Design the piece that fixes a fan wheel to its motor shaft inside a damp incubator chamber at 5 to 50 °C. The wheel is a 1 mm stainless plate with a 14.2 mm centre hole; its front face is the datum.

The shaft is 8 mm in diameter, with a flat 3.5 mm from its axis, and ends 18 mm in front of the datum. The blades start at 45 mm radius, also in front. A rubber shaft seal begins 7.5 mm behind the datum and must not be touched.

The motor gives 30 W at 1400 rpm, about 0.2 N m. The wheel must run true and come off from the front for service. One is needed per cabinet, 1000 a year.

Running true means that the bore and the wheel's seat must share one axis, so the hub is turned and its 8 mm bore reamed. Stainless 304 bar stands the damp and welds to the stainless wheel.

A 14 mm spigot centres the plate with 0.1 mm of clearance all round. It is 2 mm long, so it stands 1 mm out behind the plate for the weld and still clears the seal by 5.5 mm. The 20 mm body gives the plate a 3 mm wide shoulder to sit against.

The body is 16 mm long, twice the shaft's diameter, which steadies the wheel and leaves 2 mm of shaft showing. An M5 set screw at mid-length bears on the flat. The wall there is 6 mm, so the thread is 1.2 diameters long and takes a 6 mm screw without a projecting head. Loosening that one screw frees the wheel.

The model, in build123d:

```python
"""Hub."""

from build123d import *

HUB_D = 20
HUB_L = 16
SPIGOT_D = 14
SPIGOT_L = 2
SHAFT_D = 8
DOWN = (0, 0, -1)
RIGHT = (1, 0, 0)
CUT, ON_BASE = Mode.SUBTRACT, (Align.CENTER, Align.CENTER, Align.MIN)


def rod(at, way, d, length, mode=Mode.ADD):
    with Locations(Plane(at, z_dir=way)):
        Cylinder(d / 2, length, align=ON_BASE, mode=mode)


with BuildPart() as part:
    Cylinder(HUB_D / 2, HUB_L, align=ON_BASE)
    rod((0, 0, 0), DOWN, SPIGOT_D, SPIGOT_L)
    Hole(SHAFT_D / 2)
    rod((0, 0, HUB_L / 2), RIGHT, 5, HUB_D, CUT)  # M5

result = part.part
```
